Design the outlet that aims the robot's jet. The pump sends about 6.7 m³/h straight up a round duct. Thrown up and to the rear, that water should press the robot onto a pool wall and help it climb; we're hoping for about 4 N.

Measure from the duct's axis and top edge. The duct's seat is 51.9 mm across at the top and hardly narrower below. A loose finger guard lies in it with its top 8.2 mm down, and your part must keep it there. There is a 3.2 mm hole through the duct's front wall, 4 mm down, for one 2.9 x 13 screw; the wall is 2.2 mm thick there. The body's top has a round opening about the duct. Its rear half is fixed and 63 mm across. Its front half is in a lid that swings up, and is 68 mm across, widened to 78 mm beside the duct. The owner takes the outlet off to reach the pump. Sun, chlorine, 40,000 a year.

A plain tube would be too wide. At 47 mm bore, 1.86 kg/s leaves at only 1.1 m/s and pushes with 2 N. So the front wall leans back over the flow, up to about 18 mm above the duct, and the mouth is a slanted cut that faces up and 24 degrees to the rear. It leaves roughly 9 cm², which gives 2.1 m/s and 3.8 N, and somewhat more as the jet contracts. That needs measuring in water.

A spigot 8 mm deep enters the duct's seat and ends 0.2 mm above the guard, so it traps the guard. A flange 62 mm across rests on the duct's edge and fills the fixed rear half of the body's opening. It leaves about 3 mm to the lid in front, and up to 8 mm at the sides.

Two vanes, 1.6 mm thick, run fore and aft through the passage. A web joins them near the front, where the tip of the one screw bites. The part is moulded in ASA. The core reaches up under the hood as far as the mouth, so no slide is needed, and the screw hole is drilled afterwards.

The part in build123d (millimetres):

```python
"""Nozzle. The duct's axis is the z axis, its top edge lies at z = 242.5, and y points forward. With the lid open, one screw frees it and the guard, and the propeller can be reached and lifted out."""

import math
from build123d import *

DRAFT = 0.7
UP = (0, 0, 1)
RIGHT = (1, 0, 0)
BACK = (0, -1, 0)
SIDES = (1, -1)
CUT = Mode.SUBTRACT
DUCT_R = 25
DUCT_TOP = 242.5
NOZZLE_R = 31
NOZZLE_TOP = 260
SPIGOT = 8
NOZZLE_SCREW_Z = DUCT_TOP - SPIGOT / 2


def slope(degrees):
    return math.tan(math.radians(degrees))


def level(z):
    return Plane.XY.offset(z)


def post(at, way, d, length, draft=DRAFT):
    """A round post or core pin, d across at its foot, that narrows along way."""
    plane = Plane(at, z_dir=way)
    return Solid.make_cone(d / 2, d / 2 - length * slope(draft), length, plane) if draft else Solid.make_cylinder(d / 2, length, plane)


def oblong(plane, at, w, h, r=0):
    """A rectangle on plane with corners of radius r."""
    with BuildSketch(plane) as outline:
        with Locations(at):
            RectangleRounded(w, h, r) if r else Rectangle(w, h)
    return outline.sketch.face()


def figure(plane, points):
    """A polygon on plane."""
    return Face(Wire.make_polygon([plane.from_local_coords(p) for p in points]))


def skin(faces, ruled=True):
    return Solid.make_loft([face.outer_wire() for face in faces], ruled)


def pad(plane, at, w, h, length, r=0, draft=DRAFT):
    """A rib or pocket, w x h on plane, that narrows along the plane's normal (against it, if length is negative)."""
    less = abs(length) * slope(draft)
    return skin([oblong(plane, at, w, h, r), oblong(plane.offset(length), at, w - 2 * less, h - 2 * less, r and max(r - less, 0.1))])


def turned(points, at=(0, 0, 0), way=UP):
    """The solid of a half section, given as (radius, height)."""
    return Plane(at, z_dir=way).location * Solid.revolve(figure(Plane.XZ, points), 360, Axis.Z)


def hood(wall=0.0):
    """The nozzle's hood: a tube whose front leans to the rear; with wall, the way through it."""
    rows = ((DUCT_TOP - SPIGOT, 0, 27.5), (DUCT_TOP + 4, -1, 27), (DUCT_TOP + 11, -6.5, 25), (NOZZLE_TOP + 1, -14, 21))
    leaning = Solid.make_loft([Wire.make_circle(r - 0.8 * wall, Plane((0, y, z))) for z, y, r in rows], ruled=True)
    return leaning & post((0, 0, DUCT_TOP - (SPIGOT if wall else 0)), UP, 2 * (DUCT_R + 1.4 - wall), 30)


def nozzle_mouth():
    """The slanted plane of the nozzle's opening."""
    return Plane((0, -26, DUCT_TOP + 3.6), x_dir=RIGHT, z_dir=(0, -13.7, 31))


def nozzle_moulding():
    foot = DUCT_TOP - SPIGOT
    with BuildPart() as vanes:
        add([pad(level(foot), (side * 3.8, 0), 1.6, 70, 32, draft=-DRAFT) for side in SIDES])
        add(pad(level(foot), (0, DUCT_R - 8), 7, 3.4, 26, draft=-0.6))  # a web that takes the screw
    with BuildPart() as nozzle:
        add(hood())
        split(bisect_by=nozzle_mouth(), keep=Keep.BOTTOM)
        add(turned([(0, -SPIGOT), (DUCT_R + 0.3, -SPIGOT), (DUCT_R + 0.7, 0.6 - SPIGOT), (DUCT_R + 0.8, 0), (NOZZLE_R, 0), (NOZZLE_R - 0.1, 1.8), (NOZZLE_R - 1.2, 2.8), (0, 2.8)], (0, 0, DUCT_TOP)))
        add(hood(2.9) - vanes.part, mode=CUT)
    return nozzle.part


with BuildPart() as nozzle:
    add(nozzle_moulding())
    add(post((0, DUCT_R + 2, NOZZLE_SCREW_Z), BACK, 2.3, 14, 0), mode=CUT)

result = nozzle.part
```
